- Job: the emergency stop on top of a robotic mower, hit with the flat of a hand. Pressing it must take two magnets away from two sensors.
- Datum: the pivot axis; x forward, z up, mm.
- Pivot: open saddles in the lid for a 6 mm stub, 3.5 wide, at y ±38.3; a cover closes them from above.
- Window in the console: x 11.4 to 66.6, y ±36.6; the console's top is 14 to 17 above the pivot.
- Sensors under the lid at x -55, y ±15. The lid's seats there are 12.7 below the pivot. Magnets are 8 × 4; a sensor is on with its magnet within 8 and off beyond 11.2, and lies 6.4 under a magnet at rest.
- Return springs at x 28, y ±22: 9.7 inside, standing on seats 12.7 below the pivot, 36.2 long when fitted.
- A stop on the lid ends the swing at 10°.
- Rain, sunlight; must be seen at once.
- 20,000 needed yearly.

A see-saw turns a downward press into an upward pull on the magnets. At 55 mm behind the pivot, 10° lifts them 55 × sin 10° = 9.6 mm. The gap grows from 7.1 to 16.7 mm, well past the 11.2 mm at which the sensors let go. A magnet that is gone reads as a press too, but one that only comes unglued must not stay behind. From a cup open below it would drop onto the lid's seat, stay there during a press and keep its sensor on. So the cups open at the top, and a 1 mm floor lifts the magnet even when it is loose. The brief's 6.4 mm is for a magnet 0.3 mm above the lid's seat, and the floor holds it 0.7 mm higher. The gap at rest is thus 6.4 + 0.7 = 7.1 mm, still within the 8 mm, and the mould still needs no slides. The glue also covers the magnets, as rain that gets past the cap can stand in the cups.

The cap, stubs, tail and magnet cups are one moulding in red ASA, which holds its colour outdoors. The mould parts through the stubs, so it needs no slides.

The cap stands 26 mm above the pivot, 9 mm or more proud of the console. Its front leans back 5 mm. A square front would swing forward to 69.5 mm and strike the window's edge at 66.6; the leaning one stays inside 65.

Two ribs, 2 mm thick, stiffen the 2.5 mm tail out to the magnets. Hollow pegs of 8.8 mm under the cap centre the springs.

CAD program (FreeCAD, mm):

```python
"""Stop button. About its pivot. The magnets' cups rest on the lid over their sensors, and a press lifts them away."""

import math
import FreeCAD as App
import Part
from FreeCAD import Vector

DRAFT = 1
TRIM_WALL = 2.5
RIB = 2
MAGNET_D = 8  # south pole toward its sensor, which is on within 8 and off beyond 11.2
MAGNET_FLOOR = 1  # under each magnet, so that a press lifts it even when it has come unglued
BOND = 0.2
BUTTON_Z = 255.2
BUTTON_H = 26
BUTTON_HALF_W = 36
BUTTON_BACK, BUTTON_FRONT, BUTTON_LEAN = 12, 66, 5  # its cap, from the pivot
TAIL_HALF, TAIL_MAGNET, TAIL_RIB_H = [(-62, 22, 6), (-22, 22, 6), (-5, BUTTON_HALF_W, 3), (24, BUTTON_HALF_W)], (-55, 15), 7
TRUNNION_D = 6
TRUNNION_END = 46
SPRING_AT, SPRING_PEG, BUTTON_SEAT_Z = (28, 22), 8.8, 242.5


def both(half):
    """The whole outline from its half."""
    return [(u, -v, *r) for u, v, *r in half] + half[::-1]


def oblong(length, width, at=(0, 0)):
    return [(at[0] + a * length / 2, at[1] + b * width / 2) for a, b in ((-1, -1), (1, -1), (1, 1), (-1, 1))]


def slope(angle):
    return math.tan(math.radians(angle))


def pairs(x, y):
    return [(x, y), (x, -y)]


def outline(corners, inset=0, z=0):
    """The closed wire through rounded corners, drawn inset inside them at height z."""
    spots, turns = [Vector(c[0], c[1], z) for c in corners], []
    for k, corner in enumerate(corners):
        come = (spots[k] - spots[k - 1]).normalize()
        go = (spots[(k + 1) % len(spots)] - spots[k]).normalize()
        bend = math.atan2(come.cross(go).z, come.dot(go))
        inward = Vector(0, 0, 1).cross(come + go).normalize()
        tip = spots[k] + inward * (inset / math.cos(bend / 2))
        if len(corner) < 3:
            turns.append([tip])
            continue
        radius = corner[2] - math.copysign(1, bend) * inset
        leg = radius * math.tan(abs(bend) / 2)
        middle = tip + inward * math.copysign(radius / math.cos(bend / 2) - radius, bend)
        turns.append([tip - come * leg, middle, tip + go * leg])
    edges = []
    for turn, after in zip(turns, turns[1:] + turns[:1]):
        if len(turn) > 1:
            edges.append(Part.Arc(*turn).toShape())
        edges.append(Part.LineSegment(turn[-1], after[0]).toShape())
    return Part.Wire(edges)


def prism(corners, z0, z1, draft=DRAFT, inset=0):
    """An outline at z0, extruded to z1 and narrowing by the draft."""
    end = outline(corners, inset + abs(z1 - z0) * slope(draft), z1)
    return Part.makeLoft([outline(corners, inset, z0), end], True, True)


def cone(d, z0, z1, draft, at):
    """A round of diameter d at z0, narrowing by the draft to z1."""
    height = abs(z1 - z0)
    return Part.makeCone(d / 2, d / 2 - height * slope(draft), height, Vector(at[0], at[1], z0), Vector(0, 0, z1 - z0))


BUTTON_OUTLINE = both([(BUTTON_BACK, BUTTON_HALF_W, 10), (BUTTON_FRONT, BUTTON_HALF_W, 10)])
BUTTON_FACE = both([(BUTTON_BACK + 1, BUTTON_HALF_W - 1, 9), (BUTTON_FRONT - BUTTON_LEAN, BUTTON_HALF_W - 1, 9)])


def button_cap(depth):
    """The cap's room, depth inside its outer face; its front leans back, to swing within the console's window."""
    return Part.makeLoft([outline(BUTTON_OUTLINE, depth), outline(BUTTON_FACE, depth, BUTTON_H - depth)], True, True)


(tail_x, tail_y), foot, under = TAIL_MAGNET, BUTTON_SEAT_Z - BUTTON_Z, BUTTON_H - TRIM_WALL

button = button_cap(0)
top = max(button.Faces, key=lambda f: f.CenterOfMass.z)
button = button.makeFillet(3, top.Edges)

tail = prism(both(TAIL_HALF), 0, TRIM_WALL, 3, inset=0.2)
ribs = [
    prism(oblong(BUTTON_BACK + RIB - tail_x, RIB, at), 0.5, -TAIL_RIB_H)
    for at in pairs((tail_x + BUTTON_BACK + RIB) / 2, tail_y)
]
button = button.multiFuse([tail] + ribs).removeSplitter()
button = button.cut(button_cap(TRIM_WALL))

posts = []
for side in (1, -1):
    start = BUTTON_HALF_W - 8
    posts.append(Part.makeCylinder(TRUNNION_D / 2, TRUNNION_END - start, Vector(0, side * start, 0), Vector(0, side, 0)))
for at in pairs(*SPRING_AT):
    peg = cone(SPRING_PEG, under + 0.5, under - 8, DRAFT, at)
    posts.append(peg.cut(cone(SPRING_PEG - 2 * RIB, under + 0.5, under - 8, -DRAFT, at)))
for at in pairs(*TAIL_MAGNET):
    posts.append(cone(MAGNET_D + 4.5, 0.5, foot, DRAFT, at))
button = button.multiFuse(posts).removeSplitter()

for at in pairs(*TAIL_MAGNET):
    button = button.cut(cone(MAGNET_D + BOND, foot + MAGNET_FLOOR, TRIM_WALL + 1, -DRAFT, at))  # open at the top

result = button.removeSplitter()
Part.show(result)
```
